Each panel of our indoor switchgear carries a header at the top, which people read while standing in front of it. We need the hood that holds it up. The header is an aluminium strip, 784 × 66 × 1 mm, stuck on.

The hood stands on the flat roof of the instrument box, 2,210 mm above the floor. That roof reaches from the frame's front face back to 380 mm and has two M6 threads, 300 mm to each side of the middle and 363 mm back. Below it hangs a door whose top edge is at 2,205 mm and whose face is 35 mm in front of the frame; it must swing open freely. Panels stand side by side at 800 mm, and the room allows 2,600 mm of height. There is no load beyond the hood's own weight and the strip. A thousand are needed every year.

The strip sits above eye level, so the face behind it leans out by 25 mm over its 90 mm height, about 15°, and looks down at the reader. Along the slope it measures 93 mm, enough for the 66 mm strip.

The hood is one piece of 2 mm steel DC01, laser cut, folded and powder coated, as it is in full view. It is 794 mm wide, which leaves 6 mm between neighbours. Its lower front edge lies 5 mm ahead of the door's face and 5 mm above the door's top, so it covers the gap and the door still swings.

At the front, the underside runs back and rests on the first 15 mm of the box. At the rear, a foot 28 mm deep points backward outside the hood, so both screws can be reached from above. The ends fold down from the top and close the sides.

CAD program (FreeCAD, mm):

```python
"""Header hood."""

import math
import FreeCAD as App
import Part
from FreeCAD import Vector

COVER_T = 2
WIDTH = 800
HEIGHT = 2300
HALF = WIDTH / 2
LV_TOP_Z = 2210
LV_DEPTH = 380
HOOD_NOSE, HOOD_CHIN, HOOD_BACK = (-65, HEIGHT), (-40, LV_TOP_Z), 350
HOOD_SCREWS = [(-300, 363), (300, 363)]


def outline(axis, level, points):
    """A polygon; a third number rounds that corner."""
    if axis == "X":
        corners = [Vector(level, p[0], p[1]) for p in points]
    else:
        corners = [Vector(p[0], level, p[1]) for p in points]
    arcs, ends = [], []
    for i, corner in enumerate(corners):
        if len(points[i]) < 3:
            arcs.append(None)
            ends.append((corner, corner))
            continue
        radius = points[i][2]
        back = (corners[i - 1] - corner).normalize()
        ahead = (corners[(i + 1) % len(corners)] - corner).normalize()
        angle = back.getAngle(ahead) / 2
        length = radius / math.tan(angle)
        first, last = corner + back * length, corner + ahead * length
        middle = corner + (back + ahead).normalize() * (radius / math.sin(angle) - radius)
        arcs.append(Part.Arc(first, middle, last).toShape())
        ends.append((first, last))
    edges = []
    for i, arc in enumerate(arcs):
        if arc:
            edges.append(arc)
        edges.append(Part.LineSegment(ends[i][1], ends[(i + 1) % len(ends)][0]).toShape())
    return Part.Face(Part.Wire(edges))


def prism(axis, start, end, points):
    """Extrudes an outline along an axis, from start to end."""
    low, high = sorted((start, end))
    way = Vector(1, 0, 0) if axis == "X" else Vector(0, 1, 0)
    return outline(axis, low, points).extrude(way * (high - low))


def fold(axis, start, end, path, t):
    """Folded sheet: the path is one of its faces, the metal lies to the left, the inside radius is one thickness."""
    ways = [((b[0] - a[0]) / math.dist(a, b), (b[1] - a[1]) / math.dist(a, b)) for a, b in zip(path, path[1:])]
    near, far = [], []
    for point, a, b in zip(path, [ways[0], *ways], [*ways, ways[-1]]):
        turn, mitre = a[0] * b[1] - a[1] * b[0], t / (1 + a[0] * b[0] + a[1] * b[1])
        radii = [(), ()] if a is b else [(2 * t,), (t,)] if turn > 0 else [(t,), (2 * t,)]
        near.append((*point, *radii[0]))
        far.append((point[0] - (a[1] + b[1]) * mitre, point[1] + (a[0] + b[0]) * mitre, *radii[1]))
    return prism(axis, start, end, near + far[::-1])


def fold_both(axis, start, end, path, t):
    """The same fold on the right and on the left."""
    return [
        fold(axis, start, end, path, t),
        fold(axis, start, end, [(-x, v) for x, v in path[::-1]], t),
    ]


half = HALF - 3
hood = fold("X", 4.5 - half, half - 4.5, [(LV_DEPTH - 2, LV_TOP_Z + COVER_T), (HOOD_BACK, LV_TOP_Z + COVER_T), (HOOD_BACK, HEIGHT), HOOD_NOSE, HOOD_CHIN, (15, LV_TOP_Z)], COVER_T)
sides = fold_both("Y", HOOD_NOSE[0] + 6, HOOD_BACK - 4.5, [(half, HEIGHT - 10), (half, HEIGHT), (half - 20, HEIGHT)], COVER_T)
for side in (-1, 1):
    sides.append(prism("X", side * (half - COVER_T), side * half, [(HOOD_NOSE[0] + 2, HEIGHT - 6), HOOD_CHIN, (HOOD_BACK, LV_TOP_Z), (HOOD_BACK, HEIGHT - 6)]))
hood = hood.multiFuse(sides).removeSplitter()
for x, y in HOOD_SCREWS:
    hood = hood.cut(Part.makeCylinder(7 / 2, COVER_T, Vector(x, y, LV_TOP_Z)))

result = hood
Part.show(result)
```
